Shape the soft part of a fishing reel's handle knob, the part that the palm and fingers hold.

It goes over a round aluminium core, 14 mm across and 28.5 mm long. At the end nearer the crank arm the core has a shoulder 15.6 mm across. At the far end a hard cap, 44 mm across, seats on the core's end and covers yours. The core turns freely on bearings, so the grip needn't slip in the hand.

Anglers push with up to 150 N, for hours, with wet and sometimes cold hands. Some pinch the knob with two fingers, and others take it in the whole palm. It gets salt water, fish slime and sun. It must not creep along the core or turn on it. We need 1,200 a year.

Wet hands and long hours call for something soft, light and warm that takes up no water. Closed-cell EVA foam does this. At this volume I turn it from 48 mm foam bar, which saves the cost of a mould.

The shape serves both ways of holding. It starts at 17.6 mm across by the shoulder, where two fingers pinch it, and swells in a curve to 46 mm for the palm. The widest place is 22.5 mm up. From there it draws in to 44.6 mm at the far end, just outside the cap, so the hand meets foam before the cap's edge.

The foam is up to 16 mm thick where the palm pushes. At the small end it is only about 1.8 mm, which is the place most easily torn.

The bore is 14.1 mm, which leaves a thin film for glue. Bonded over the full 28.5 mm, it has about 1,250 mm² of joint.

The model, in CadQuery:

```python
"""Grip."""

import cadquery as cq

GRIP_H = 28.5
GRIP_R = 23
CORE_D = 14

grip = (
    cq.Workplane("XZ")
    .moveTo(0, 0)
    .lineTo(8.8, 0)
    .radiusArc((GRIP_R, 22.5), -25)
    .radiusArc((GRIP_R - 0.7, GRIP_H), -25)
    .lineTo(0, GRIP_H)
    .close()
    .revolve(360, (0, 0, 0), (0, 1, 0))
    .faces(">Z")
    .workplane()
    .hole(CORE_D + 0.1)
)

result = grip
```
